Backbone of a robotic hand; 600 a year. Datum: wrist axis, x thumbward, y backward, z up, mm.
- Wrist face z 67.5; M3 at (x,y) (-16,-8) (0,-13.5) (16,-8).
- Finger pivots along y at (x,z) (25.5,167) (7,172) (-11.5,167) (-30,162); forks span y -10.5/-4.5; bushes 5, flanges 0.5. M2 lock the second: (4,163) (10,163).
- Thumb bearing 39 across, 4.7 deep, at (20,99.5); its bronze wheel rubs on y -4.5.
- Thumb-drive pins, 2 mm: (10.5,78.4) (-2.7,104.2) (4.7,129.5) (21.5,134); M2: (9.1,130.6) (17.3,132.8).
- Board, M2: (-31,121.5) (-6,108.8) (-19.5,79).
- Covers, M2 along x, y -6.5: (-36.6,152) (32.9,153) (-38,139) (-37.2,103.5) (36.8,122) (±24.6,72.5).
- Spreading screws along x, y -12.8, from (29,149.2) (-23,128.6) (-33.5,139.5), running -x,+x,+x: M5x0.5 plug at start, 4.5 bush 15.5 on, motor 21 on, M1.6 lug 22.8 on, 5.6 up/down/down; nuts 6.4 high.
- 15 N per fingertip, mean z 256.5.

Four loaded fingertips put 60 N × 189 mm = 11.3 N m on the foot, and the thumb's 39 mm bore lies in the way. I use 7075 plate, milled from both faces and then drilled and tapped from the sides and the foot.

The base is a 4 mm plate, y -8.5 to -4.5. Two ribs run past the bore to the foot and make the section 12.5 mm deep; one is upright, the other slants out to the little finger's edge. The triangle between them is cut away to save weight.

A 43 mm boss leaves 2 mm of metal round the thumb's bearing. Each finger has a tower 4.9 mm thick, relieved 0.5 mm behind, so only the bush flanges touch a spreading finger's fork. Each spreading screw runs between a 2.5 mm and a 5.5 mm wall, with a slot in the plate to guide its nut.

The frame is hard anodised because the bronze wheel rubs on its back. Bores and threads are masked, and the thumb's seat is bored last.

The model, in FreeCAD:

```python
"""Palm frame."""

import math

import FreeCAD as App
import Part
from FreeCAD import Vector

WRIST_Z = 34
ADAPTER_T = 3
FLANGE_T = 5
WRIST_PLATE_T = 6.5
POST_L = 19
FLANGE_Z = WRIST_Z + ADAPTER_T
WRIST_PLATE_Z = FLANGE_Z + FLANGE_T + POST_L
FOOT_Z, FOOT_SCREWS = WRIST_PLATE_Z + WRIST_PLATE_T, [(-16, -8), (0, -13.5), (16, -8)]
MAIN_SCREWS = [(-31, 121.5), (-6, 108.8), (-19.5, 79)]
SIDE_SCREW_Y, TAB_T = -6.5, 1.2
BOSS_RELIEF = 0.25  # the upper two screws' bosses stay under the frame's back, clear of the spreading brackets
SIDE_SCREWS = [(-37.8, 152, "upper"), (34.1, 153, "upper"), (-39.2, 139, "lower"), (-38.4, 103.5, "lower"), (38, 122, "lower"),
               (-24.6, 72.5, None), (24.6, 72.5, None)]  # inner face of the back shell, height, cover held
FRAME_Y, FRAME_FRONT = (-8.5, -4.5), -17
FRAME = [(-22, FOOT_Z), (22, FOOT_Z), (24.6, 70), (24.6, 76), (35.5, 83, 3), (40.3, 93, 9), (40.3, 104, 9), (35, 117, 6), (33.5, 126, 2), (27, 127, 2.6), (27, 143, 2.6), (31.5, 143, 1),
         (31.5, 158, 2), (-36, 156, 1), (-36, 101), (-32, 101, 2.6), (-24.6, 87, 8), (-24.6, 70)]
EDGE_RIB, FRONT_BEVELS = (-36, -33.5), (-33.3, 28.7)  # the front is bevelled outside these, under the palm covers
EDGE_RIB_END = [(-13.3, 144.4, 3), (-13.3, 151, 3), (FRAME_Y[0], 155.5)]  # the index spread motor's lead crosses it here
SPINE = [(8, FOOT_Z), (8, FOOT_Z + 9), (-8.5, FOOT_Z + 9, 6), (-8.5, 113, 8), (-2, 121.5, 4), (-2, 126), (-7.5, 126), (-7.5, 122, 4), (-13, 115, 8), (-13, 81, 2.6),
         (EDGE_RIB[1], 117.5, 8), (EDGE_RIB[1], 123, 2), (-31, 126, 2), (-31, 131, 2), (EDGE_RIB[1], 135), (EDGE_RIB[0], 135), (EDGE_RIB[0], 115, 20), (-16.5, 80.5, 4), (-16.5, FOOT_Z)]
SPINE_WINDOW, FOOT_POCKET = [(-14.5, 87, 2.6), (-14.5, 117, 3), (-31.5, 117, 3)], (-11.5, -3.5, FOOT_Z + 2, FOOT_Z + 7.5, 2.6)
PIN_D, PIN_TIGHT, PIN_FREE = 2, 2, 2.03  # a hardened ISO 8734 m6 dowel, the holes that hold it with retaining compound, and those that turn on it
CLEAR = {1.6: 1.8, 2: 2.2, 3: 3.4}
MODULE = 0.7
WORM_R = 4
WHEEL_TEETH = 58
WHEEL_OFFSET = WORM_R + MODULE * WHEEL_TEETH / 2
FINGER_PITCH = 18.5
MIDDLE_X = 7
ARCH_TOP = 188
ARCH_STEP = 5
KNUCKLES = {name: (MIDDLE_X + k * FINGER_PITCH, ARCH_TOP - abs(k) * ARCH_STEP) for name, k in (("index", 1), ("middle", 0), ("ring", -1), ("little", -2))}
SPREAD_DROP = 16
LEVER_SCREWS = [(-3, -25), (3, -25)]
TOWER_T = 4.9
SPREAD_BUSH = (5, 4.03, 2.4)
SPREAD_FLANGE = (8, 0.5)
SPREADS = {"index": dict(way=1, travel=10.7, lever=18, crook=0), "ring": dict(way=-1, travel=11.7, lever=38, crook=-8),
           "little": dict(way=-1, travel=17.2, lever=23, crook=0)}
SPREAD_Y = -12.8
SPREAD_WALLS = (2.5, 5.5)
WALL_HALF = 3.6
NUT = (7, 6.4)
SPREAD_LUG = (-5.6, -1.8)
SCREW_BUSH = (4.5, PIN_FREE, 2)
SCREW_FLANGE = (5.5, 0.5)
END_PLUG = (5, 2.5)
BALL_AT = (20, -17, 99.5)
ROTATION_RANGE = (-5, 55)
THUMB_RING = (39, 37, 4.5)
RING_Y = FRAME_Y[1] - THUMB_RING[2] - 0.2
WHEEL_LUG = (23.2, -52, 2.5)
BLOCK_TILT, BLOCK_SCREWS, BLOCK_DOWELS = 15, [(8.6, -2.5), (8.6, 6)], [(8.6, -7), (8.6, 10.4)]


def turned(point, angle, about=(0, 0)):
    c, s = math.cos(math.radians(angle)), math.sin(math.radians(angle))
    return about[0] + point[0] * c - point[1] * s, about[1] + point[0] * s + point[1] * c


def polar(radius, angle, about=(0, 0)):
    return turned((radius, 0), angle, about)


def outline(*corners):
    """A face through corners (u, v), or (u, v, radius) where they are rounded."""
    points, stops, edges = [Vector(c[0], c[1], 0) for c in corners], [], []
    for k, corner in enumerate(corners):
        here = points[k]
        if len(corner) == 2:
            stops.append((here,))
            continue
        back, on = (points[k - 1] - here).normalize(), (points[(k + 1) % len(points)] - here).normalize()
        half, radius = back.getAngle(on) / 2, corner[2]
        reach = radius / math.tan(half)
        stops.append((here + back * reach, here + (back + on).normalize() * (radius / math.sin(half) - radius), here + on * reach))
    for stop, following in zip(stops, stops[1:] + stops[:1]):
        if len(stop) == 3:
            edges.append(Part.Arc(*stop).toShape())
        if (following[0] - stop[-1]).Length > 1e-6:
            edges.append(Part.makeLine(stop[-1], following[0]))
    return Part.Face(Part.Wire(edges))


def rect(u0, u1, v0, v1, radius=0):
    return outline(*[(u, v, radius)[:3 if radius else 2] for u, v in ((u0, v0), (u1, v0), (u1, v1), (u0, v1))])


def disc(at, radius):
    return Part.Face(Part.Wire([Part.makeCircle(radius, Vector(at[0], at[1], 0))]))


def lobe(a, ra, b, rb):
    """Two circles and their common tangents."""
    way = math.degrees(math.atan2(b[1] - a[1], b[0] - a[0]))
    side = math.degrees(math.acos((ra - rb) / math.dist(a, b)))
    p, q, r, s, end_a, end_b = [Vector(u, v, 0) for u, v in (
        polar(ra, way + side, a), polar(ra, way - side, a), polar(rb, way - side, b), polar(rb, way + side, b),
        polar(ra, way + 180, a), polar(rb, way, b))]
    return Part.Face(Part.Wire([Part.Arc(p, end_a, q).toShape(), Part.makeLine(q, r), Part.Arc(r, end_b, s).toShape(), Part.makeLine(s, p)]))


def along(axis, face, a=-99, b=99):
    """A sketch extruded from a to b. Its (u, v) are (y, z) along x, (x, z) along y and (x, y) along z."""
    a, b = sorted((a, b))
    solid = face.extrude(Vector(0, 0, b - a))
    solid.Placement = {"x": App.Placement(Vector(a, 0, 0), App.Rotation(Vector(1, 1, 1), 120)),
                       "y": App.Placement(Vector(0, b, 0), App.Rotation(Vector(1, 0, 0), 90)),
                       "z": App.Placement(Vector(0, 0, a), App.Rotation())}[axis]
    return solid


def rod(axis, at, d, a=-99, b=99):
    return along(axis, disc(at, d / 2), a, b)


def join(body, *solids):
    return body.fuse(list(solids)).removeSplitter()


def cut(body, *solids):
    return body.cut(list(solids))


def spread_row(name):
    (x, z), s = KNUCKLES[name], SPREADS[name]
    shut, wide = [turned((s["crook"], -s["lever"]), -s["way"] * angle, (x, z - SPREAD_DROP)) for angle in (0, s["travel"])]
    return dict(x=shut[0], z=round((shut[1] + wide[1]) / 2, 1), way=-s["way"], stroke=abs(wide[0] - shut[0]))


SCREW_SPAN = round(NUT[0] + max(spread_row(name)["stroke"] for name in SPREADS) + 0.1, 1)  # from the far wall to the bush
MOTOR_FACE = SCREW_SPAN + SCREW_FLANGE[1] + SPREAD_WALLS[1]
BALL_XZ = BALL_AT[0], BALL_AT[2]
LUG_HALF = math.degrees(math.asin((WHEEL_LUG[2] + PIN_D / 2 + 0.03) / WHEEL_LUG[0]))
ROTATION_STOPS = [polar(WHEEL_LUG[0], 180 - angle - WHEEL_LUG[1] + side * LUG_HALF, BALL_XZ) for angle, side in zip(ROTATION_RANGE, (1, -1))]
TOWER_Y = FRAME_Y[1] - SPREAD_FLANGE[1] - TOWER_T, FRAME_Y[1] - SPREAD_FLANGE[1]


def under_block(y, z):
    return turned((z, WHEEL_OFFSET + y), BLOCK_TILT, BALL_XZ)


FRAME_DOWELS = [*ROTATION_STOPS, *(under_block(*at) for at in BLOCK_DOWELS)]


def make_palm_frame():
    front, back = FRAME_Y
    frame = along("y", outline(*FRAME), front, back)
    frame = join(frame, along("z", rect(-20, 20, -11.5, back), FOOT_Z, FOOT_Z + 9), along("y", outline(*SPINE), FRAME_FRONT, front))
    frame = join(frame, along("x", outline((front, 120), (FRAME_FRONT, 120), (FRAME_FRONT, spread_row("little")["z"] + WALL_HALF), *EDGE_RIB_END), *EDGE_RIB))
    frame = cut(frame, along("y", outline(*SPINE_WINDOW)), along("y", rect(*FOOT_POCKET), FRAME_FRONT, front))
    frame = cut(frame, rod("x", (SPREAD_Y, spread_row("ring")["z"]), END_PLUG[0] + 0.3, EDGE_RIB[0], -30))  # the ring finger's lead screw goes in here
    for name, (x, z) in KNUCKLES.items():  # a tower for each finger, relieved behind so that only its bushes touch the fork
        pivot = x, z - SPREAD_DROP
        frame = join(frame, along("y", lobe(pivot, 4.5, (x, 151), 5), front, back), along("y", disc(pivot, 4.5), TOWER_Y[0], front))
        if name == "middle":
            frame = join(frame, along("y", rect(x - 5.6, x + 5.6, 150, z + LEVER_SCREWS[0][1] + 3, 2), front, back))
            frame = cut(frame, *[rod("y", (x + u, z + v), CLEAR[2]) for u, v in LEVER_SCREWS])
        frame = cut(frame, rod("y", pivot, 10.4 if name == "middle" else 24.8, TOWER_Y[1], back), rod("y", pivot, SPREAD_BUSH[0]))
    for x, z, cover in SIDE_SCREWS:
        way = math.copysign(1, x)
        face = x - way * (TAB_T if cover else 0)
        frame = join(frame, along("x", rect(front, back - BOSS_RELIEF * (cover == "upper"), z - 2.5, z + 2.5), face - way * 8, face))
        frame = cut(frame, rod("x", (SIDE_SCREW_Y, z), 2, face - way * 6, face))
    frame = cut(frame, *[rod("z", at, 3, FOOT_Z, FOOT_Z + 9) for at in FOOT_SCREWS])
    for name in SPREADS:  # a wall at each end of a lead screw, and the nut's guide slot
        row = spread_row(name)
        z, way = row["z"], row["way"]
        start = row["x"] - way * NUT[0] / 2
        far = start, start - way * SPREAD_WALLS[0]
        near = start + way * (MOTOR_FACE - SPREAD_WALLS[1]), start + way * MOTOR_FACE
        frame = join(frame, *[along("x", rect(FRAME_FRONT, front, z - WALL_HALF, z + WALL_HALF), *wall) for wall in (far, near)])
        frame = cut(frame, rod("x", (SPREAD_Y, z), END_PLUG[0], *far), rod("x", (SPREAD_Y, z), SCREW_BUSH[0], *near))
        frame = cut(frame, along("y", rect(*sorted((far[0], near[0])), z - NUT[1] / 2, z + NUT[1] / 2, 1.4), front, back))
        frame = cut(frame, rod("y", (start + way * (MOTOR_FACE - SPREAD_LUG[1]), z + way * SPREAD_LUG[0]), 1.6, front, back))
    for x, way in zip(FRONT_BEVELS, (-4, 4)):
        frame = cut(frame, along("z", outline((x - way, FRAME_FRONT - 1.7), (x + way, FRAME_FRONT - 1.7), (x + way, FRAME_FRONT + 1.7)), FOOT_Z, ARCH_TOP))
    frame = join(frame, rod("y", BALL_XZ, THUMB_RING[0] + 4, RING_Y, back), along("y", rect(9, 19.9, FOOT_Z + 8, 83), RING_Y, back))
    frame = cut(frame, rod("y", BALL_XZ, THUMB_RING[0]), *[rod("y", at, PIN_TIGHT, front, back) for at in FRAME_DOWELS])
    frame = cut(frame, *[rod("y", under_block(*at), 2, front, 0) for at in BLOCK_SCREWS], *[rod("y", at, CLEAR[2]) for at in MAIN_SCREWS])
    return frame.removeSplitter()


result = make_palm_frame()
Part.show(result)
```
